Background: two rope drums sit side by side on gearmotor shafts. Without outer support the rope pull would bend those shafts.

- Datum: the open end face of the drive frame, 90 × 54 mm, midway between the shafts.
- Drum bearings, 20 × 32 × 7 mm, at x = ±23. They start at the datum face and are already pressed on the drums.
- The gearheads fix the drums endways, so the bearings' outer rings must be free to shift a little.
- The frame has M4 threads at (±23, ±23) and 4 mm dowels at (0, ±23).
- A 22 mm flange turns with each drum, just outside its bearing.
- A sheet bracket stands 11 mm from the datum; screw heads must clear it.
- Load: up to 1,200 N across each bearing.
- 5 a year.

What matters is the position of two bores relative to the dowels, so all four are cut in one set-up on a mill. 6061 is stiff enough: 14 mm of metal stands between the seats, and at least 6 mm outside them.

Each seat is 32.01 mm across, a sliding fit on the bearing. It is 7.5 mm deep for a 7 mm ring, so the ring has 0.5 mm to float and the gearhead alone sets the drum's place. Behind it a 1 mm lip with a 29.5 mm bore keeps the ring from wandering out, and clears the 22 mm flange.

That makes the plate 8.5 mm thick. With 2.2 mm button heads it reaches 10.7 mm, just inside the 11 mm allowed. The dowel holes are 4.03 mm, so the plate slides on and off for rope changes. The screws pass through 4.5 mm holes and only clamp.

The part in CadQuery (millimetres):

```python
"""Bearing plate."""

import cadquery as cq

CLEAR = {2.5: 2.9, 3: 3.4, 4: 4.5, 5: 5.5, 6: 6.6}
BREAK = 0.5
DOWEL_EASY = 4.03
DRIVE_X = 23  # each gearmotor from the middle
FRAME_W = 90
FRAME_H = 54
FRAME_WALL = 8
FRAME_R = 2
WALL_Y = (FRAME_H - FRAME_WALL) / 2
PLATE_SCREWS = [(x * DRIVE_X, y * WALL_Y) for x in (1, -1) for y in (1, -1)]
PLATE_DOWELS = [(0, WALL_Y), (0, -WALL_Y)]
BEARING = (20, 32, 7)  # 6804; the gearhead locates the shaft, so its outer ring floats
BEARING_PLATE_T = 8.5
BEARING_LIP = 29.5
BEARING_SEAT = 32.01
BEARING_FLOAT = 0.5

plate = (
    cq.Workplane("XY")
    .box(FRAME_W, FRAME_H, BEARING_PLATE_T, centered=(True, True, False))
    .edges("|Z")
    .fillet(FRAME_R)
)

# bearing seats, open at the bottom face
plate = (
    plate.faces("<Z")
    .workplane(origin=(0, 0, 0))
    .pushPoints([(DRIVE_X, 0), (-DRIVE_X, 0)])
    .cboreHole(BEARING_LIP, BEARING_SEAT, BEARING[2] + BEARING_FLOAT)
)
plate = plate.faces("<Z").edges(cq.selectors.RadiusNthSelector(-1)).chamfer(BREAK)

for d, places in ((CLEAR[4], PLATE_SCREWS), (DOWEL_EASY, PLATE_DOWELS)):
    plate = plate.faces("<Z").workplane(origin=(0, 0, 0)).pushPoints(places).hole(d)

result = plate
```
